Track rollers hang between two welded steel walls. The fixed shaft is 192 mm long and the gap is nominally 194, but welding makes it vary. An M14 screw through each wall pulls the shaft's end tight, and without a filler it would bend the wall inward. You're designing the filler: one at each end of ten rollers, 4,000 a year.

From the shaft's axis: the shaft's end is 30 mm across, the screw hole in the wall is 15.5 mm, and the wall's lower edge is 20 mm down. Above the shaft an 8 mm thick seat is welded to the wall, with a round hollow of 38 mm radius facing down. The roller is already in place when the filler goes in, so it must enter from below and find the screw's line without being held. Wet, muddy surroundings.

The gap differs from one weldment to the next, so the filler has to come in several thicknesses and be picked at assembly. The nominal one is 1 mm, and the same outline serves from 0.5 to 2 mm.

The shape makes it find its own place. It is a strip 36 mm wide, enough to cover the 30 mm shaft end, with a top rounded to 38 mm radius. Pushed up from below, it stops in the seat's hollow, and its 15.5 mm hole is then in line with the screw. The bottom is cut straight 20 mm under the axis, flush with the wall's edge, so nothing hangs out.

It is only squeezed, so mild steel S235 does. The pieces are laser-cut, tumbled to take off burrs that would falsify the thickness, and zinc plated against the wet.

The part in CadQuery (millimetres):

```python
"""Roller shim. Its round top stops in the roller's seat, in line with the screw."""

import cadquery as cq

ROLLER_Z = 112
BEAM_BOTTOM = 92
M14_CLEAR = 15.5
COLLAR_D = 76
SHIM_T, SHIM_W = 1, 36  # picked from 0.5 to 2 to fill the gap at each end of the shaft

strip = (
    cq.Workplane("XY", origin=(0, BEAM_BOTTOM - ROLLER_Z, 0))
    .rect(SHIM_W, COLLAR_D, centered=(True, False))
    .extrude(SHIM_T)
)

result = (
    cq.Workplane("XY")
    .circle(COLLAR_D / 2)
    .circle(M14_CLEAR / 2)
    .extrude(SHIM_T)
    .intersect(strip)
)
```
